This plate ties a robot's base to the tower above it. Datum (0, 0): the robot's middle; x backward, y sideways, mm.

- Posts below, M6 ends: 16 mm round at (-180, ±205), (45, ±125), (135, ±135); 12 mm round at (-35, ±55), (125, ±55). Wheel blocks slide on the latter, which must stay parallel.
- Uprights above, M8 ends: (45, ±90), (145, ±90), each loaded up to 450 N up or down.
- Passing through: battery block 100 × 276 at (-177, 0), lifted out upward, and moved 18 backward while still in the plate; motor 57 square at (135, 0); 64 mm grommet at (-55, -130).
- Battery strap, 20 wide: passes down at (-177, -160) and hooks outward under the plate to y = -178; slides 14 inward to unhook; M6 screw at (-177, 172).
- Also fixed here: M5 stays (±145, ±230), M4 guard screws from below (225, ±85), M12 knob neck (227, -30).
- Surrounding rim: x -245 to 240, y ±330, rounded corners.
- 12 a year.

Nearly everything here is a hole or a window in a flat plate, so I laser cut it from 5 mm 6061 and thread it in a jig. The laser can't sink the posts' seats: a CNC mill cuts all ten from below in one setting, which also puts them in their true places.

At worst an upright loads the plate 46 mm away from a post: 450 N × 46 mm = 21 N m. Over a strip 60 mm wide, less the post's seat and hole, that gives about 100 MPa, against some 275 MPa yield.

The posts stand in seats 1.5 mm deep in the underside. Those for the 12 mm posts are only 0.05 mm larger than the post, which keeps the guides parallel. The others have 0.25 mm, so ten posts don't fight each other.

The outline is 464 × 500 mm with 100 mm corners, plus a small tab behind for the knob. The battery opening runs out at the front edge, 288 mm wide, and leaves 6 mm at each side of the block. A bay beside it takes the strap's hook. Besides the motor's window, two more, 130 × 60 mm, lie near the sides.

The part in FreeCAD (millimetres):

```python
"""Deck."""

import FreeCAD as App
import Part
from FreeCAD import Vector

DECK, DECK_R, DECK_T = (464, 500), 100, 5
WHEELS_X = 45
TRACK = 280
OVERHANG = 60
BLOCK_X = TRACK / 2 - OVERHANG
GUIDE_Y = 55
GUIDE_D = 12
DECK_POSTS, DECK_POST_D = [(-180, -205), (-180, 205), (45, -125), (45, 125), (135, -135), (135, 135)], 16
SEAT_DEPTH = 1.5
GUIDE_SEAT_D = GUIDE_D + 0.05
POST_SEAT_D = DECK_POST_D + 0.25
STAY_PITCH = (290, 460)
RELEASE = (227, -30)
RELEASE_TAB = (24, 30)
RELEASE_TAB_R = 6
BATTERY_X = -177
STRAP_SCREW_Y = 172
DECK_WINDOWS = [(-196, 0, 180, 288, 6), (BATTERY_X, -150, 28, 30, 3), (55, -195, 130, 60, 20), (55, 195, 130, 60, 20), (134, 0, 70, 68, 6)]  # the batteries' notch and the strap's bay come first
DECK_LEAD, DECK_LEAD_D = (-55, -130), 64  # all leads rise on the left, out of the batteries' way
GUARD_FIXINGS = [(225, -85), (225, 85)]
GUARD_HOLE = 12.2
UPRIGHT_X = (45, 145)
UPRIGHT_Y = 90
UPRIGHTS = [(x, y) for x in UPRIGHT_X for y in (-UPRIGHT_Y, UPRIGHT_Y)]
LEAD_IN = 0.5
THREAD = {3: (0.5, 2.5, 3.4), 4: (0.7, 3.3, 4.5), 5: (0.8, 4.2, 5.5), 6: (1, 5, 6.6), 8: (1.25, 6.8, 9)}
SIDES = (-1, 1)


def square(pitch, across=None):
    return [(a * pitch / 2, b * (across or pitch) / 2) for a in SIDES for b in SIDES]


def shifted(points, x, y):
    return [(x + a, y + b) for a, b in points]


def rounded_plate(x, y, length, width, radius):
    """A plate of the deck's thickness, centred on x, y, with round corners."""
    plate = Part.makeBox(length, width, DECK_T, Vector(x - length / 2, y - width / 2, 0))
    corners = [e for e in plate.Edges if e.BoundBox.ZLength > DECK_T / 2]
    return plate.makeFillet(radius, corners)


def drilled(shape, points, d, depth):
    """Round holes from the underside up."""
    return shape.cut([Part.makeCylinder(d / 2, depth, Vector(x, y, 0)) for x, y in points])


def lead_in(shape, points, d):
    """A chamfer at the mouth of a bore."""
    return shape.cut([Part.makeCone(d / 2 + LEAD_IN, d / 2 - LEAD_IN, 2 * LEAD_IN, Vector(x, y, 0)) for x, y in points])


GUIDES = shifted(square(2 * BLOCK_X, 2 * GUIDE_Y), WHEELS_X, 0)
STAY_HOLES = square(*STAY_PITCH)
STRAP_HOLE = (BATTERY_X, STRAP_SCREW_Y)
POST_SEATS = ((GUIDES, GUIDE_SEAT_D), (DECK_POSTS, POST_SEAT_D))


def seat_posts(shape):
    """The posts' seats in the underside."""
    for points, d in POST_SEATS:
        shape = drilled(shape, points, d, SEAT_DEPTH)
        shape = lead_in(shape, points, d)
    return shape


def deck_flat():
    deck = rounded_plate(0, 0, *DECK, DECK_R)
    deck = deck.fuse(rounded_plate(*RELEASE, *RELEASE_TAB, RELEASE_TAB_R)).removeSplitter()
    for window in DECK_WINDOWS:
        deck = deck.cut(rounded_plate(*window))
    deck = drilled(deck, [DECK_LEAD], DECK_LEAD_D, DECK_T)
    deck = drilled(deck, [RELEASE], GUARD_HOLE, DECK_T)
    deck = drilled(deck, GUIDES + DECK_POSTS, THREAD[6][2], DECK_T)
    return drilled(deck, UPRIGHTS, THREAD[8][2], DECK_T)


part = seat_posts(deck_flat())
for points, d in ((GUARD_FIXINGS, THREAD[4][2]), (STAY_HOLES, 5), ([STRAP_HOLE], 6)):
    part = drilled(part, points, d, DECK_T)

result = part.removeSplitter()
Part.show(result)
```
